This corner post of an outdoor play counter stands on the ground and carries the top's underside at 588 mm, with 670 N down and 80 N up from a ground anchor's horizontal M6 bolt, which runs along the counter below the cladding's edge at 56 mm. Measured from the post's centreline at ground level, boards lie against its front and outer faces and rails butt on the other two, all at 21 mm; rail-end pilots for 5 mm screws sit at heights 66 and 88 (6 mm inboard), 246 and 553 (9 mm either side) for rails running back, and at 78 and 540 (9 mm either side) for rails running inboard. Screws of 4 mm enter 18.5 mm deep: in front, 4 mm outboard, at 70, 130, 180, 322, 464, 514 and 574; centrally outside at 74, 254 and 564, and inside at 211 and 235; on top, 11 mm outboard and forward. We need 200 a year.

The neighbours on four sides leave a 42 mm square, so I use planed pine of that section with 3 mm eased edges. It is sawn to 588 mm, drilled in a jig and varnished. Direct load is small: 670 N / 1,764 mm² = 0.38 MPa. The joints matter more.

The rail screws pass right through the post in 5.5 mm holes. Boards must lie flat over them, so each has an 11 mm countersink that takes the head below the face. Screws from the two directions cross at different heights. At the top they are 13 mm apart, which leaves 7.5 mm of wood between the holes. The upper pair is 35 mm from the post's end, seven screw diameters, to guard against splitting.

The 4 mm screws get 2.6 mm pilots, 19 mm deep. The anchor hole is 6.6 mm, centred 42 mm up. That leaves 38.7 mm of wood below it and 10.7 mm to the cladding's edge above.

The part in CadQuery (millimetres):

```python
"""Front left leg."""

import cadquery as cq

WIDTH, HEIGHT = 770, 600
BOARD_T = 12
BOARD_W = 92
BAR, BAR_R = 42, 3  # planed square for legs and rails
CLEAT_L = 110  # lath on each front leg, under the middle shelf
SEAM = 2  # room for each board to swell, half on each side
FOOT = 56  # ground to cladding
SHELF_Z = 290  # face of the middle shelf
ANCHOR_D, ANCHOR_Z = 6.6, 42  # through each foot, for the M6 bolt of a ground anchor
PITCH = BOARD_W + SEAM
INNER_D = 3 * PITCH
DEPTH = INNER_D + 2 * BOARD_T
LEVELS = LOW_Z, MID_Z, LEG_H = FOOT + BAR, SHELF_Z - BOARD_T, HEIGHT - BOARD_T  # upper faces of the rails
LEG_X, LEG_Y = WIDTH / 2 - BOARD_T - BAR / 2, (INNER_D - BAR) / 2
CLEAT_Z = MID_Z - CLEAT_L / 2
CLAD_H, CLAD_Z = LEG_H - FOOT, (LEG_H + FOOT) / 2
FRONT_RISE = (CLAD_H - BOARD_W) / 2  # middle of the window to the middle of a front board
PILOT_D = 2.6
PILOT_L = 19
RAIL_SCREW_D = 5
RAIL_CLEAR_D = 5.5
SINK = 0.5  # heads lie so far below the face
RAIL_SINK_D = 2 * (RAIL_SCREW_D + SINK)
TOP_INSET = 22  # from the rim of the top
TOP_SCREW_X, TOP_SCREW_Y = WIDTH / 2 - TOP_INSET, DEPTH / 2 - TOP_INSET
FACE_SCREW_X = 356  # clear of the top's corner screws
FACE_OUT, FACE_IN = 14, 18  # from a front board's outer and inner edge
ROW_DEPTH = 24  # the cladding's screws, from a rail's edge
UPRIGHT_PITCH = 142
CLEAT_PAIR = 12  # from a cleat's middle; both pass below the middle end rail's screws
BOTH, ROW = (-1, 1), (-1, 0, 1)
PAIR, PAIR_IN = 9, 6
END_JOINT = [(-PAIR_IN, depth) for depth in (10, 32)]  # one above the other; a long rail's pass between them
LONG_JOINT = [(s * PAIR, 20) for s in BOTH]
MIDDLE_END_JOINT = [(s * PAIR, 32) for s in BOTH]  # below a bearer's
TOP_END_JOINT = [(s * PAIR, 35) for s in BOTH]  # 7 diameters below the leg's end
TOP_LONG_JOINT = [(s * PAIR, 48) for s in BOTH]
FACE_ACROSS = (FACE_IN - BOARD_W / 2, BOARD_W / 2 - FACE_OUT)
UPRIGHT_SCREWS = [i * UPRIGHT_PITCH for i in ROW]
CLEAT_SCREWS = [s * CLEAT_PAIR for s in BOTH]

# Screws that pass through a leg into the rails
end_screws = [
    (-x, z - depth)
    for z, joint in zip(LEVELS, (END_JOINT, MIDDLE_END_JOINT, TOP_END_JOINT))
    for x, depth in joint
]
long_screws = [
    (z - depth, y)
    for z, joint in ((LOW_Z, LONG_JOINT), (LEG_H, TOP_LONG_JOINT))
    for y, depth in joint
]

face_heights = [CLAD_Z + z for z in UPRIGHT_SCREWS]
face_heights += [CLAD_Z + s * (FRONT_RISE + y) for s in BOTH for y in FACE_ACROSS]
face_pilots = [(LEG_X - FACE_SCREW_X, z) for z in sorted(face_heights)]
end_pilots = [(z - ROW_DEPTH, 0) for z in LEVELS]
cleat_pilots = [(0, CLEAT_Z + z) for z in CLEAT_SCREWS]
top_pilot = (LEG_X - TOP_SCREW_X, LEG_Y - TOP_SCREW_Y)

front = cq.Workplane("XZ", origin=(0, -BAR / 2, 0))
left = cq.Workplane("ZY", origin=(-BAR / 2, 0, 0))  # local x runs up the leg
right = cq.Workplane("YZ", origin=(BAR / 2, 0, 0))
top = cq.Workplane("XY", origin=(0, 0, LEG_H))

result = (
    cq.Workplane("XY")
    .rect(BAR, BAR)
    .extrude(LEG_H)
    .edges("|Z")
    .fillet(BAR_R)
    .copyWorkplane(front)
    .pushPoints(end_screws)
    .cskHole(RAIL_CLEAR_D, RAIL_SINK_D, 90, BAR)
    .copyWorkplane(left)
    .pushPoints(long_screws)
    .cskHole(RAIL_CLEAR_D, RAIL_SINK_D, 90, BAR)
    .copyWorkplane(front)
    .pushPoints(face_pilots)
    .hole(PILOT_D, PILOT_L)
    .copyWorkplane(left)
    .pushPoints(end_pilots)
    .hole(PILOT_D, PILOT_L)
    .copyWorkplane(right)
    .pushPoints(cleat_pilots)
    .hole(PILOT_D, PILOT_L)
    .copyWorkplane(top)
    .pushPoints([top_pilot])
    .hole(PILOT_D, PILOT_L)
    .copyWorkplane(left)
    .pushPoints([(ANCHOR_Z, 0)])
    .hole(ANCHOR_D, BAR)
)
```
